- A gas spring beside a robot's arm helps to lift it. This part joins the spring's upper eye to the arm.
- On the arm: a flat aluminium face with an M12 thread, 19 mm deep.
- On the spring: an eye 12 mm wide with a 10.05 mm bore. Its middle lies 66 mm out from that face, and it must swing freely as the arm moves.
- Load: 600 N, square to this part's axis, at the eye.
- The eye has to come off in service without this part being unscrewed.
- Outdoors, in rain.
- Needed: 60 a year.

The load hangs 66 mm out from the arm, so the root sees 600 N × 66 mm = 40 N·m. On the 9.4 mm undercut behind the thread alone that would be about 490 MPa, too much for plain C45. So the body is 28 mm thick and its shoulder is pulled tight against the face: the moment then goes into the face, and the thread only has to keep the joint closed. Two flats, 24 mm across, let a spanner tighten it.

It is turned from steel C45 and zinc-plated. The outer end steps down to a 9.95 mm pin for the eye. At that step the bending is only 600 N × 6.2 mm, or 38 MPa. Shoulder and circlip groove stand 12.4 mm apart, which leaves the eye 0.4 mm of play, and the circlip lets it come off. A 5 mm chamfer narrows the body to 18 mm where it faces the eye.

The part in CadQuery (millimetres):

```python
"""Strut stud."""

import cadquery as cq

SIDES = (-1, 1)
LEAD_IN = 0.5
AXLE_FLAT = 12
HALF, COVER, FLANGE = 32, 12, 12  # half the housing's width, a cover's thickness and the output flange's
OUTPUT = HALF + COVER + 1 + FLANGE
SHOULDER_X = 43
UPPER_TUBE = (60, 100, 5)
STRUT_X = -140
STRUT_STUD = SHOULDER_X - OUTPUT - UPPER_TUBE[0] - STRUT_X  # from the arm's flat face to the eye's middle

near, far = STRUT_STUD - 6.2, STRUT_STUD + 6.2

profile = [
    (0, -17),
    (6 - 1.2, -17),
    (6, -17 + 1.2),
    (6, -3.5),
    (4.7, -3.5),
    (4.7, 0),
    (14 - LEAD_IN, 0),
    (14, LEAD_IN),
    (14, near - 5),
    (14 - 5, near),
    (4.975, near),
    (4.975, far),  # groove to DIN 471
    (4.8, far),
    (4.8, far + 1.1),
    (4.975, far + 1.1),
    (4.975, far + 4 - LEAD_IN),
    (4.975 - LEAD_IN, far + 4),
    (0, far + 4),
]
piece = cq.Workplane("XZ").polyline(profile).close().revolve(360, (0, 0), (0, 1))

flats = (
    cq.Workplane("XY", origin=(0, 0, 30))
    .pushPoints([(s * (AXLE_FLAT + 15) / 2, 0) for s in SIDES])
    .rect(15 - AXLE_FLAT, 20)
    .extrude(46 - 30)
)

result = piece.cut(flats)
```
